This cuff ties the wearer's lower leg to the shank tube of a walking exoskeleton. Its datum is the tube's axis, at the height of a 6 mm bolt that crosses the tube from front to rear. The tube is 28 mm thick and lies outboard of the leg, whose centre is 84 mm inboard; leg and 5 mm pad together have a radius of 58 mm. A separate cap closes round the tube's outer side with four M5 screws, 20.5 mm in front of and behind the axis and 16 mm above and below the bolt. A strap, 45 mm wide and 1.5 mm thick, goes round the leg in two layers. A 3.5 mm sensor lead runs up the tube, 14 mm inboard and 30.5 mm to the rear. The tube has three holes for the bolt, 18 mm apart, the highest 195 mm below the knee. There the knee drive, at its limit of 68 N m, pushes the leg with 350 N, forward or back. The workshop needs 20 a year.

Pushing 350 N at 84 mm from the tube twists the cuff with 29 N m. Friction alone might let it creep round, so the cross bolt passes through a cheek on each side of the tube. Its pull on the cheeks is about 29 / 0.041 = 710 N each, over 6 × 13 mm: 9 MPa, low for PETG. The cap's screws take out the play, and go into brass inserts in 6 mm holes.

The shell is 4 mm thick, 58 mm high and reaches 42° either way round the leg. Between shell and tube seat is a tunnel, 4 mm deep and 47 mm high. Both strap layers pass through it, so the strap pulls the leg into the shell and can't slide off.

It is printed standing on edge, so that the layers run round the leg and the shell doesn't bend across them. The lead snaps through a 3 mm mouth into a 6 mm eye on the rear cheek.

The part in CadQuery (millimetres):

```python
"""Shin cuff."""

from math import cos, radians, sin
import cadquery as cq

TUBE_D = 28
FORK_BOLT_HOLE = 6.4
WEB_W = 45
SHIN_R = 62
CUFF_H, CUFF_T, CUFF_X, CUFF_WING, CUFF_TUNNEL = 58, 4, -22, 42, 4
CLAMP_W = 54
CLAMP_X = 8
CLAMP_SCREWS = [(y, z) for y in (-20.5, 20.5) for z in (-16, 16)]
CABLE_EYE, CABLE_EYE_D = (-14, 30.5), 6


def slab(u0, u1, v0, v1, h):
    """A block on XY, reaching h to either side of it."""
    return (
        cq.Workplane("XY")
        .moveTo((u0 + u1) / 2, (v0 + v1) / 2)
        .rect(u1 - u0, v1 - v0)
        .extrude(h, both=True)
    )


def disc(centre, radius, h):
    """A cylinder on XY, reaching h to either side of it."""
    return cq.Workplane("XY").moveTo(*centre).circle(radius).extrude(h, both=True)


def ahead(point, heading, along):
    h = radians(heading)
    return (point[0] + along * cos(h), point[1] + along * sin(h))


r = SHIN_R
half_h = CUFF_H / 2
tunnel_h = WEB_W / 2 + 1
centre = (CUFF_X - r, 0)
eye_x, eye_y = CABLE_EYE

# clamp block with the cable eye
body = (
    slab(CUFF_X - 12, CLAMP_X, -CLAMP_W / 2, CLAMP_W / 2, half_h)
    .union(disc(CABLE_EYE, CABLE_EYE_D / 2 + 2.5, half_h))
    .union(
        slab(
            eye_x - (CABLE_EYE_D + 5) / 2, eye_x + (CABLE_EYE_D + 5) / 2,
            eye_y - CABLE_EYE_D, eye_y, half_h,
        )
    )
    .cut(disc(CABLE_EYE, CABLE_EYE_D / 2, half_h))
    .cut(
        slab(
            eye_x - CABLE_EYE_D / 4, eye_x + CABLE_EYE_D / 4,
            eye_y, eye_y + CABLE_EYE_D, half_h,
        )
    )
)

# shin and tube
body = (
    body.cut(disc(centre, r - CUFF_T, half_h))
    .cut(disc((0, 0), TUBE_D / 2, half_h))
    .cut(slab(0, TUBE_D, -TUBE_D / 2, TUBE_D / 2, half_h))
)

# tunnel behind the cuff
body = body.cut(disc(centre, r + CUFF_TUNNEL, tunnel_h)).cut(
    slab(-r, CUFF_X + 1, -CLAMP_W, CLAMP_W, tunnel_h)
)

# cuff
cuff = (
    cq.Workplane("XY")
    .moveTo(*ahead(centre, -CUFF_WING, r))
    .threePointArc(ahead(centre, 0, r), ahead(centre, CUFF_WING, r))
    .lineTo(*ahead(centre, CUFF_WING, r - CUFF_T))
    .threePointArc(ahead(centre, 0, r - CUFF_T), ahead(centre, -CUFF_WING, r - CUFF_T))
    .close()
    .extrude(half_h, both=True)
    .edges("|Z")
    .fillet(1.5)
)
body = body.union(cuff)

# clamp screws and fork bolt
screws = (
    cq.Workplane("YZ", origin=(CLAMP_X, 0, 0))
    .pushPoints(CLAMP_SCREWS)
    .circle(6 / 2)
    .extrude(-10.5)
)
bolt = cq.Workplane("XZ").circle(FORK_BOLT_HOLE / 2).extrude(CLAMP_W, both=True)

result = body.cut(screws).cut(bolt)
```
